- Foot of a six-axis handling arm: carries its turning joint and lets the harness up the middle. Datum: turning axis, floor at z = 0, x forward.
- Joint's fixed ring: 330 mm across, standing at z = 266; pilot 160 x 4; twelve M16 on a 280 circle, from 15°; 12 mm pin at x = 140.
- Cable sleeve, 110 across, under the pilot.
- Stop block, 356 (along y) x 70, at z = 266, centred at x = -267: M10 screws at y = ±166.5, 22 either side of centre; two 16 mm pins at y = ±166.5 take 110 kN along y.
- Zero post, 16 mm shank, at (8.5, -243).
- Inside: the harness's P-clip, on one M6 screw from below at (-190, 30, 186), and an M6 earth screw from the rear at (-203, 6, 214).
- Connector panel at the rear, 300 x 200: six M6 at ±139 and 0 by ±89.
- Floor plate 1,100 x 850, drilled to suit, M20 bolts.
- Outside 320 mm radius the arm sweeps above z = 360.
- Overturning moment 12 kN m, doubled in an emergency stop.
- A crane lifts the whole arm, 1,100 kg, by this part.
- 300 a year.

A hollow, stiff foot with many seats at 300 a year suits a sand casting in ductile iron, poured upside down round a core.

The skirt flares from deck to feet and has walls of about 17 mm, up to 23 on the diagonals. The deck is 28 thick, and a raised pad makes it 34 under the joint, so the M16 threads run 34 deep. Pads at z = 266 carry the ring, the stop block and the post, so one milling level serves all three.

Four feet reach out on the diagonals. Each has two M20 bolts 393 mm from the axis. At 24 kN m, one foot lifts with 24 / 0.78 = 31 kN, or 15 kN a bolt. Only the foot pads touch the floor, so underneath only they are milled. Two feet have a 16 mm pin hole to locate the base.

M20 threads beside the bolts take four lifting eyes. The box for the connector panel grows out of the rear, braced by two 16 mm ribs, and its top, at z = 316, stays 44 mm under the arm's sweep. That top is plain, with no thread for an eye: an M16 eye is 62 mm high, so it would reach z = 378, 18 mm into the sweep, and its 700 kg rating falls 400 kg short of the arm. All lifting is left to the four M20 eyes.

The model, in FreeCAD:

```python
"""Base."""

import math
import FreeCAD as App
import Part
from FreeCAD import Vector

LEAD_IN = 0.8  # chamfer at the mouth of every seat
DRAFT = 1.5  # degrees, on the walls that a pattern draws from the sand
LEAN = math.tan(math.radians(DRAFT))
PITCH = {3: 0.5, 4: 0.7, 5: 0.8, 6: 1, 8: 1.25, 10: 1.5, 12: 1.75, 16: 2, 20: 2.5}
TAP_DRILL = {3: 2.5, 4: 3.3, 5: 4.2, 6: 5, 8: 6.8, 10: 8.5, 12: 10.2, 16: 14, 20: 17.5}
CLEARANCE = {3: 3.4, 4: 4.5, 5: 5.5, 6: 6.6, 8: 9, 10: 11, 12: 13.5, 16: 17.5, 20: 22}
CLIP_PAD = (70, 26, 6)  # cast under each P-clip


def frame(origin, x_dir, z_dir):
    return App.Placement(origin, App.Rotation(x_dir, z_dir.cross(x_dir), z_dir, "ZXY"))


def up(z, x=0, y=0):
    return App.Placement(Vector(x, y, z), App.Rotation())


def near(y, x=0, z=0):
    return frame(Vector(x, y, z), Vector(1, 0, 0), Vector(0, -1, 0))


def polar(radius, angle):
    return radius * math.cos(math.radians(angle)), radius * math.sin(math.radians(angle))


def evenly(count, first=0):
    return [first + 360 * k / count for k in range(count)]


def mirrored(half):
    return [*half, *[(x, -y) for x, y in reversed(half)]]


def spots(plane, points):
    return [plane * up(0, *point) for point in points]


def circle_of(plane, radius, angles):
    return spots(plane, [polar(radius, angle) for angle in angles])


def corners(x, y):
    return [(x, y), (-x, y), (-x, -y), (x, -y)]


def tapped(places, size, thread, depth=None):
    """Like holes: places with z pointing out of the work, diameter, depth, tapped length."""
    return places, size, depth or thread + 3 * PITCH[size], thread


PILOT = 4
WAIST_CARRIER_D, WAIST_PILOT_D = 330, 160
WAIST_CARRIER_SCREWS = (140, evenly(12, 15))  # radius, angles
WAIST_DOWEL, WAIST_CARRIER_DOWELS = 12, (140, [0])
DOWEL_LENGTH = {6: 16, 8: 20, 10: 24, 12: 28, 16: 40}
DOWEL_ROOM = 2


def dowel_holes(places, d):
    return places, d, DOWEL_LENGTH[d] / 2 + DOWEL_ROOM, 0


STOP_RADIUS = 267
STOP_TRAVEL = 46.5
SLIDER = (88.9, 50.8, 46)
CRUSH_TUBE = (34.925, 28.575, 68)
CRUSH_SUNK = 4
STOP_SIZE, STOP_ROOM = (356, 69.85, 57.15), SLIDER[0] + 2 * (CRUSH_TUBE[2] - CRUSH_SUNK + STOP_TRAVEL)
STOP_WALL_X = (STOP_SIZE[0] + STOP_ROOM) / 4  # each end wall has a dowel, which takes the blow, between two screws
STOP_SCREWS, STOP_DOWELS, STOP_DOWEL_D = corners(STOP_WALL_X, 22), [(STOP_WALL_X, 0), (-STOP_WALL_X, 0)], 16
PAD_H, FOOT_TOP, DECK_Z, DECK, BASE_WALL = 15, 42, 260, 28, 14
WAIST_Z = 266  # the joint's fixed ring stands here
FOOT_RADIUS, FOOT_PAD, FOOT_HOLE = 378, (200, 78), (14, 32)
FOOT_EYE = (222, 324)  # four M20 lifting eyes (DIN 580, 1200 kg each), where their rings turn clear of skirt and ribs
FOOT_PIN, FOOT_PIN_D = 24, 16  # from the middle of a foot: two pins that locate the base
LOBE_RADIUS, LOBE_R, LOBE_END, FOOT_WAISTS = 315, 150, (371, 200), (358, 345, 358, 345)
FOOT_ROOT = (230, 135, 48)  # a flat cone thickens each foot toward the skirt: the radius of its place, its own radius, its height
SKIRT_LOW = [(340, 122), (178, 290), (-178, 290), (-300, 165)]  # half outlines, at the feet and at the deck
SKIRT_HIGH = [(307, 105), (160, 258), (-150, 258), (-268, 140)]
BOX_LOW, BOX_HIGH, BOX_TOP, BOX_FRONT = (-535, 195), (-464, 177), 316, -310  # rear corner of the connector box; its top has no lifting eye, which would stand in the arm's sweep
RIB = [(-510, -182), (-170, -240)]
RIB_T, RIB_TOP = 16, 236
PANEL_WINDOW = (256, 156)
PANEL_SLOPE = math.atan2(BOX_HIGH[0] - BOX_LOW[0], BOX_TOP - PAD_H)
PANEL = frame(Vector((BOX_LOW[0] + BOX_HIGH[0]) / 2, 0, (PAD_H + BOX_TOP) / 2), Vector(0, -1, 0), Vector(-math.cos(PANEL_SLOPE), 0, math.sin(PANEL_SLOPE)))
PANEL_SCREWS = [*corners(139, 89), (0, 89), (0, -89)]  # the first hole ends with its thread, the others go through the wall
SLEEVE_D = 110
STOP_AT, STOP_PAD = frame(Vector(-STOP_RADIUS, 0, WAIST_Z), Vector(0, 1, 0), Vector(0, 0, 1)), (STOP_SIZE[0], 66, 8)
MARK_SHANK = (16, 18)
MARK_AT = polar(243, -88)
MARK_BOSS_D = 30
BASE_CLIP = frame(Vector(-190, 30, 186), Vector(0, 1, 0), Vector(0, 0, -1))
BASE_EARTH = frame(Vector(BASE_CLIP.Base.x - CLIP_PAD[1] / 2, 6, 214), Vector(0, -1, 0), Vector(-1, 0, 0))  # the earth stud, on the clip's pad
FEET = [App.Placement(Vector(*polar(FOOT_RADIUS, angle), FOOT_TOP), App.Rotation(Vector(0, 0, 1), angle)) for angle in evenly(4, 45)]
BASE_FLOOR_HOLES = ([p for foot in FEET for p in spots(foot, mirrored([FOOT_HOLE]))], CLEARANCE[20], FOOT_TOP, 0)
BASE_SEATS = [(WAIST_Z, WAIST_PILOT_D, PILOT), (WAIST_Z - PILOT, SLEEVE_D, WAIST_Z - PILOT - DECK_Z + DECK)]  # z, diameter, depth
BASE_CARRIER_HOLES = tapped(circle_of(up(WAIST_Z), *WAIST_CARRIER_SCREWS), 16, WAIST_Z - DECK_Z + DECK, WAIST_Z - DECK_Z + DECK)
BASE_JIG_HOLES = [tapped(spots(PANEL, PANEL_SCREWS[:1]), 6, 18, 18), tapped(spots(PANEL, PANEL_SCREWS[1:]), 6, 18, 24),
                  tapped(spots(STOP_AT, STOP_SCREWS), 10, 22), tapped(spots(up(FOOT_TOP), corners(*FOOT_EYE)), 20, FOOT_TOP, FOOT_TOP),
                  tapped([BASE_CLIP, BASE_EARTH], 6, 14)]
BASE_DOWELS = dowel_holes(spots(STOP_AT, STOP_DOWELS), STOP_DOWEL_D)
BASE_REAMED = [dowel_holes(circle_of(up(WAIST_Z), *WAIST_CARRIER_DOWELS), WAIST_DOWEL), BASE_DOWELS, ([up(WAIST_Z, *MARK_AT)], MARK_SHANK[0], MARK_SHANK[1] + DOWEL_ROOM, 0),
               ([foot * up(0, FOOT_PIN) for foot in FEET[::2]], FOOT_PIN_D, FOOT_TOP, 0)]


def outline(points, plane, radius=0):
    """A closed wire on the plane, with rounded corners."""
    points = [plane.multVec(Vector(x, y, 0)) for x, y in points]
    if not radius:
        return Part.makePolygon(points + points[:1])
    arcs = []
    for k, corner in enumerate(points):
        before = (points[k - 1] - corner).normalize()
        after = (points[(k + 1) % len(points)] - corner).normalize()
        half = before.getAngle(after) / 2
        reach = radius / math.tan(half)
        middle = corner + (before + after).normalize() * (radius / math.sin(half) - radius)
        arcs.append((corner + before * reach, middle, corner + after * reach))
    edges = []
    for k, arc in enumerate(arcs):
        edges.append(Part.Arc(*arc).toShape())
        edges.append(Part.LineSegment(arc[2], arcs[(k + 1) % len(arcs)][0]).toShape())
    return Part.Wire(edges)


def prism(points, plane, amount, radius=0):
    return Part.Face(outline(points, plane, radius)).extrude(plane.Rotation.multVec(Vector(0, 0, amount)))


def slab(plane, width, height, radius, amount):
    return prism(corners(width / 2, height / 2), plane, amount, radius)


def stud(z, d, depth, x=0, y=0):
    """A round pad under the plane, drafted."""
    return Part.makeCone(d / 2 + depth * LEAN, d / 2, depth, Vector(x, y, z - depth))


def bore(part, *seats):
    for z, d, depth in seats:
        part = part.cut([Part.makeCylinder(d / 2, depth, Vector(0, 0, z - depth)),
                         Part.makeCone(d / 2, d / 2 + LEAD_IN, LEAD_IN, Vector(0, 0, z - LEAD_IN))])
    return part


def drill(part, *patterns):
    for places, d, depth, thread in patterns:
        steps = [(d, thread or depth), (TAP_DRILL[d] if thread and depth > thread else 0, depth)]
        for size, deep in steps:
            if size:
                tool = Part.makeCylinder(size / 2, deep, Vector(0, 0, -deep))
                part = part.cut([tool.transformed(place.toMatrix()) for place in places])
    return part


def clip_pad(plane, depth):
    return slab(plane * up(0, -22), *CLIP_PAD, -depth)


def edges_at(part, z):
    return [e for e in part.Edges if all(abs(v.Z - z) < 0.01 for v in e.Vertexes)]


def base_skirt(wall=0):
    """With a wall, the room inside it."""
    low, top = PAD_H + 1 - 20 * bool(wall), DECK_Z - DECK * bool(wall)
    skirt = Part.makeLoft([outline(mirrored([(x - math.copysign(wall, x), y - wall * (1 if y > 200 else 0.4)) for x, y in half]), up(z), radius - wall)
                           for half, z, radius in ((SKIRT_LOW, low, 70), (SKIRT_HIGH, top, 60))], True, True)
    return skirt.makeFillet(14, edges_at(skirt, top))


def connector_box(wall=0):
    """With a wall, the room inside it."""
    top = DECK_Z - DECK * bool(wall)
    sections = [(BOX_LOW, PAD_H, -200), (BOX_HIGH, BOX_TOP, -200)]
    box = Part.makeLoft([outline(mirrored([(nose, y - wall), (x + wall * 1.25, y - wall)]), up(z - 20 * bool(wall)), 14 - wall / 2) for (x, y), z, nose in sections], True, True)
    return box.cut(prism([(BOX_FRONT - wall - 4, 400), (BOX_FRONT - wall, top - 2), (0, top - 2), (0, 400)], near(300), 600, 24))


def foot_outline(z, inset=0):
    """Four lobes, with a shallow bay between each two; the corners between them are rounded."""
    end, tip = Vector(*LOBE_END, 0), Vector(*polar(LOBE_RADIUS + LOBE_R, 45), 0)
    lobe = Part.Circle(end, tip, Vector(end.y, end.x, 0))
    points = []
    for angle, waist in zip(evenly(4), FOOT_WAISTS):
        bay = Part.Circle(Vector(end.x, -end.y, 0), Vector(waist, 0, 0), end)
        line = bay.Center - lobe.Center
        side = math.copysign(1, line.cross(end - lobe.Center).z)  # 1 where the corner is convex, -1 where it is hollow
        radius = 60 * side
        a, b = lobe.Radius - radius, bay.Radius + radius
        swing = math.acos((a ** 2 + line.Length ** 2 - b ** 2) / (2 * a * line.Length))
        heading = math.atan2(line.y, line.x) + side * swing
        outward = Vector(math.cos(heading), math.sin(heading), 0)
        center = lobe.Center + outward * a
        on_lobe = lobe.Center + outward * (lobe.Radius - inset)
        on_bay = bay.Center + (center - bay.Center).normalize() * (bay.Radius + inset)
        between = center + (on_lobe + on_bay - center * 2).normalize() * abs(radius - inset)
        path = [Vector(p.x, -p.y, 0) for p in (on_lobe, between, on_bay)]
        path += [Vector(waist - inset, 0, 0), on_bay, between, on_lobe, tip * (1 - inset / tip.Length)]
        turn = App.Rotation(Vector(0, 0, 1), angle)
        points += [turn.multVec(p) + Vector(0, 0, z) for p in path]
    points.append(points[0])
    return Part.Wire([Part.Arc(*points[k:k + 3]).toShape() for k in range(0, len(points) - 1, 2)])


def foot_slot(foot, z, inset=0):
    r, y = FOOT_PAD[1] / 2 - inset, (FOOT_PAD[0] - FOOT_PAD[1]) / 2
    a, b, c, d, e, f = [foot.multVec(Vector(px, py, z - FOOT_TOP)) for px, py in ((r, y), (0, y + r), (-r, y), (-r, -y), (0, -y - r), (r, -y))]
    return Part.Wire([Part.Arc(a, b, c).toShape(), Part.LineSegment(c, d).toShape(), Part.Arc(d, e, f).toShape(), Part.LineSegment(f, a).toShape()])


def base_rib(side):
    start, end = (Vector(x, side * y, 0) for x, y in RIB)
    run = (end - start).Length
    along = (end - start).normalize()
    across = along.cross(Vector(0, 0, 1))
    rib = prism([(0, PAD_H), (run, PAD_H), (run - 10, RIB_TOP), (1, FOOT_TOP + 6)], frame(start, along, across) * up(-RIB_T), 2 * RIB_T)
    section = [(way * (RIB_T / 2 + ((PAD_H + RIB_TOP) / 2 - z) * LEAN), z) for way in (1, -1) for z in (0, DECK_Z)[::way]]
    return rib.common(prism(section, frame(start, across * -1, along), run))


def stop_pad():
    width, height, radius = STOP_PAD
    depth = DECK / 2
    spread = depth * LEAN
    return Part.makeLoft([outline(corners(width / 2, height / 2), STOP_AT, radius),
                          outline(corners(width / 2 + spread, height / 2 + spread), STOP_AT * up(-depth), radius + spread)], True, True)


def base_casting():
    base = Part.makeLoft([foot_outline(PAD_H), foot_outline(FOOT_TOP, (FOOT_TOP - PAD_H) * LEAN)], True, True)
    base = base.makeFillet(6, edges_at(base, FOOT_TOP))
    pads = [Part.makeLoft([foot_slot(foot, PAD_H), foot_slot(foot, 0, PAD_H * LEAN)], True, True) for foot in FEET]
    base = base.fuse(pads).removeSplitter()
    base = base.fuse(base_skirt()).removeSplitter()
    floor = [f for f in base.Faces if all(abs(v.Z - FOOT_TOP) < 0.01 for v in f.Vertexes)][0]
    base = base.makeFillet(9, min(floor.Wires, key=lambda w: w.BoundBox.DiagonalLength).Edges)
    base = base.fuse([Part.makeCone(FOOT_ROOT[1], 0, FOOT_ROOT[2], place.Base) for place in circle_of(up(FOOT_TOP - 1), FOOT_ROOT[0], evenly(4, 45))]).removeSplitter()
    base = base.fuse(connector_box()).removeSplitter()
    for side in (1, -1):
        base = base.fuse(base_rib(side)).removeSplitter()
    base = base.fuse(stud(WAIST_Z, WAIST_CARRIER_D + 10, DECK)).removeSplitter()
    base = base.fuse(stop_pad()).removeSplitter()
    base = base.fuse(stud(WAIST_Z, MARK_BOSS_D, DECK, *MARK_AT)).removeSplitter()
    base = base.cut(base_skirt(BASE_WALL).fuse(connector_box(BASE_WALL)))
    base = base.cut(slab(PANEL, *PANEL_WINDOW, 12, -30))
    return base.fuse(clip_pad(BASE_CLIP, DECK_Z - DECK - BASE_CLIP.Base.z + 2)).removeSplitter()


base = base_casting()
base = bore(base, *BASE_SEATS)
base = drill(base, BASE_FLOOR_HOLES, BASE_CARRIER_HOLES, *BASE_JIG_HOLES, *BASE_REAMED)

result = base
Part.show(result)
```
